A cover encloses the lift tower on a robot's swinging forearm, front and sides, to IP40. Heights run from the deck's underside, distances back from the quill's axis. The cover lies on the edges of the deck (height 0 to 19 mm) and a top plate (490 to 503), both rounded to 69.5 mm about the quill's axis and then straight, 139 mm wide, and on the flanks of a frame channel that ends 158 mm back. M3 threads wait in deck and top plate at the very front and 10 mm back, in the deck at 150, and in the channel at 150, at heights 111, 214, 349 and 484. Inside, a carriage runs up and down 2.5 mm from the cover. Side panels of another housing meet its rear edges up to height 197. It carries no load but a hand's push, and must come off for service with the tower in place. 200 a year.

The edges to be covered form a U, so one sheet rolled to a half round with two straight sides fits them all. Open at the back, it slips off forward once its 16 screws are out, and nothing else is disturbed.

It rides at the far end of the arm, so weight matters. In 1.52 mm aluminium 5052 it weighs about 1.1 kg; in steel it would weigh 3.2. 5052 also rolls without cracking. The half round stiffens the front. The carriage passes 2.5 mm from the flat sides just behind it, so how far a hard push dents them is to be tested.

The sheet starts 0.5 mm above the deck's underside, a gap too small for the 1 mm wire of IP40. Up to height 197.5 its rear edges are cut back by 4 mm, which leaves a narrow seam beside the side panels.

All screw holes are 4 mm for M3, so that the rolled sheet can settle on its seats. The holes are cut in the flat blank, before rolling, and the cover is painted.

The model, in CadQuery:

```python
"""Tower cover. Z = 0 lies 115 mm below the deck's underside; the quill's axis stands at X = -600, and +X points back."""

import cadquery as cq

SHEET = 1.52
COVER_HOLE = 4
LINK = 600
STROKE = 400
FORE_H = 115
FORE_HALF = 71
QUILL_X = -LINK
DECK_T = 19.05
DECK_HALF = FORE_HALF - SHEET
DECK_TOP = FORE_H + DECK_T
LOW_BUMPER_STROKE = 14
TOP_BUMPER_H = 19
OVERTRAVEL = 3
LOW_GAP = OVERTRAVEL + LOW_BUMPER_STROKE + 1
CARRIAGE_H, CARRIAGE_T = DECK_TOP + LOW_GAP + STROKE, 31
TOWER_PLATE_H = CARRIAGE_H + CARRIAGE_T + OVERTRAVEL + TOP_BUMPER_H
TOWER_PLATE_T = 12.7
TOWER_H, TOWER_BACK, TOWER_SEAM = TOWER_PLATE_H + TOWER_PLATE_T, -442, -446
POST_X = TOWER_BACK - 8
SEAM, LOW_SCREW_H = 0.5, FORE_H + DECK_T / 2
NOSE_SCREW_X, POST_SCREW_H = -590, (226, 329, 464, 599)
HOOD_H = 312
TOWER_SCREWS = [(NOSE_SCREW_X, LOW_SCREW_H), (POST_X, LOW_SCREW_H), *[(POST_X, h) for h in POST_SCREW_H], (NOSE_SCREW_X, TOWER_H - TOWER_PLATE_T / 2)]
TOWER_FRONT_SCREWS = [(0, h) for x, h in TOWER_SCREWS if x == NOSE_SCREW_X]

cover = (
    cq.Workplane("XY", origin=(0, 0, FORE_H + SEAM))
    .moveTo(TOWER_BACK, -FORE_HALF)
    .lineTo(QUILL_X, -FORE_HALF)
    .threePointArc((QUILL_X - FORE_HALF, 0), (QUILL_X, FORE_HALF))
    .lineTo(TOWER_BACK, FORE_HALF)
    .lineTo(TOWER_BACK, DECK_HALF)
    .lineTo(QUILL_X, DECK_HALF)
    .threePointArc((QUILL_X - DECK_HALF, 0), (QUILL_X, -DECK_HALF))
    .lineTo(TOWER_BACK, -DECK_HALF)
    .close()
    .extrude(TOWER_H - FORE_H - SEAM)
)

hood_relief = cq.Workplane("XY", origin=(TOWER_SEAM, 0, FORE_H)).box(
    TOWER_BACK - TOWER_SEAM, 2 * FORE_HALF, HOOD_H + SEAM - FORE_H, centered=(False, True, False)
)

# Screw holes through both flanks, and through the front
flank_holes = (
    cq.Workplane("XZ")
    .pushPoints(TOWER_SCREWS)
    .circle(COVER_HOLE / 2)
    .extrude(FORE_HALF + SHEET, both=True)
)
front_holes = (
    cq.Workplane("YZ", origin=(QUILL_X - FORE_HALF, 0, 0))
    .pushPoints(TOWER_FRONT_SCREWS)
    .circle(COVER_HOLE / 2)
    .extrude(2 * SHEET)
)

result = cover.cut(hood_relief).cut(flank_holes).cut(front_holes)
```
